Skin for the last joint of a robot finger that grips cups and visitors' hands. Heights z run along the finger, y toward its back.
- It fits over a stiff tapered stem. At z = 65.6 the stem is 14 mm wide and reaches from y = −6.8 to 7.4; at its end, z = 96, it is 11.2 mm wide and reaches from −4.3 to 0.7.
- A 2.5 mm plastics screw enters the stem from each side at y = −2, z = 82. The heads are 4.8 mm across and must not touch what is gripped.
- The neighbouring skin ends at z = 56.4, with its front edge at y = −9.7, and the joint at y = −4.5, z = 61 curls by 80° toward the palm.
- Fingers stand 31 mm apart.
- Grip force up to 4 N on the pad, with frequent knocks.
- It should yield, not slip, and be replaceable.
- 400 a year.

A pad that yields and does not slip calls for a soft, tough material. The shell is cast in polyurethane rubber of about 40 Shore A; TPU of 90 Shore A is too hard for this shape, as the socket shows below. At 400 a year a simple mould pays, and it gives a smooth skin.

The shell starts at z = 65.6, which leaves 9 mm free at the joint for curling, and ends in a rounded tip at 108. At 23 mm wide it leaves about 8 mm to the next finger.

The socket fits the stem closely at its sides and back, with 0.05 mm of clearance. On the palm side it does not follow the taper but runs almost straight, with 1° of draft. That leaves about 2 mm of air behind the pad near the stem's end, and 5 mm beyond the end, to take knocks. But the pad over that air is 7.5 mm thick and spans only 11 mm. At 90 Shore A, about 20 MPa, a 4 N grip would dent it by about 0.1 mm and bend it by about 0.02 mm, so the tip would hardly yield. At 40 Shore A, under 2 MPa, the same shape gives by over 0.5 mm. One slide forms the whole socket.

The screws sit in dimples, over 3 mm deep, on 2 mm of rubber. They are turned in only until their heads touch it, since rubber this soft squeezes away under a tight screw. The dimples flare by 15°, so they leave a mould that opens sideways.

The part in build123d (millimetres):

```python
"""Fingertip shell, cast in polyurethane rubber of about 40 Shore A."""

from math import cos, radians, sin, tan
from build123d import *

MIDDLE = (-4.5, 61)  # the joint: y, z
STEM_ROWS, STEM_EDGE = [(65.6, 7, -6.8, 7.4), (96, 5.6, -4.3, 0.7)], 2  # the tapered stem: z, half width, front, back; and the bevel on its edges
SHELL_FIT, SHELL_DRAFT, SOCKET_END = 0.05, 1, 101  # the socket: clearance on the stem, draft in degrees on the palm side, height of its end
SHELL_FULLNESS = 2.6
TIP_ROWS = [(65.6, 11, -9.7, 12), (74, 11.4, -10.8, 11.6), (82, 11.6, -12, 10.2), (89.5, 11.4, -13.2, 8), (96, 10.5, -13.8, 5.2), (101.2, 8.9, -13.4, 2.3),
            (105, 6.5, -12, -0.8), (107.1, 3.8, -10.1, -3.6), (108, 1.2, -8.1, -6)]
TIP_SCREW = (-2, 82)
TIP_SEAT = 8.3
DIMPLE_FLARE = 15
TAP_FREE = 2.8
TAP_HEAD = 5.2


def closed_curve(points):
    return Wire([Edge.make_spline([Vector(p) for p in points], periodic=True, parameters=list(range(len(points) + 1)))])


def squircle(angle, fullness):
    """A point on a full oval of half-axes 1."""
    c, s = cos(radians(angle)), sin(radians(angle))
    r = (abs(c) ** fullness + abs(s) ** fullness) ** (-1 / fullness)
    return r * c, r * s


def digit_skin(rows):
    oval = [squircle(90 + 15 * k, SHELL_FULLNESS) for k in range(24)]
    return Solid.make_loft([closed_curve([(half * u, (front + back) / 2 + (back - front) / 2 * v, z) for u, v in oval]) for z, half, front, back in rows])


def octagon(half, front, back, edge):
    return [(half - edge, front), (half, front + edge), (half, back - edge), (half - edge, back), (edge - half, back), (-half, back - edge), (-half, front + edge), (edge - half, front)]


def taper(rows, edge, grow=0.0):
    """A straight taper of eight sides through rows (z, half width, front, back)."""
    return Solid.make_loft([Wire.make_polygon([(x, y, z) for x, y in octagon(half + grow, front - grow, back + grow, edge)]) for z, half, front, back in rows], ruled=True)


def stem_row(z):
    share = (z - STEM_ROWS[0][0]) / (STEM_ROWS[1][0] - STEM_ROWS[0][0])
    return tuple(a + share * (b - a) for a, b in zip(*STEM_ROWS))


UP, DOWN = (Align.CENTER, Align.CENTER, Align.MIN), (Align.CENTER, Align.CENTER, Align.MAX)


def side_screw_seats(at, seat):
    with Locations(*[Plane((side * seat, *at), z_dir=(side, 0, 0)) for side in (1, -1)]):
        Cone(TAP_HEAD / 2, TAP_HEAD / 2 + 10 * tan(radians(DIMPLE_FLARE)), 10, align=UP, mode=Mode.SUBTRACT)
        Cylinder(TAP_FREE / 2, seat, align=DOWN, mode=Mode.SUBTRACT)


def fingertip_room(start):
    """The socket for the stem, from that height on; it leaves a cushion of air behind the pad and before the stem's end"""
    base, _, front, _ = STEM_ROWS[0]
    rows = [(z, half, front + (z - base) * tan(radians(SHELL_DRAFT)), back) for z, half, _, back in map(stem_row, (start, SOCKET_END))]
    return taper(rows, STEM_EDGE, SHELL_FIT)


with BuildPart() as shell:
    add(digit_skin(TIP_ROWS))
    add(fingertip_room(MIDDLE[1]), mode=Mode.SUBTRACT)
    side_screw_seats(TIP_SCREW, TIP_SEAT)

result = shell.part
```
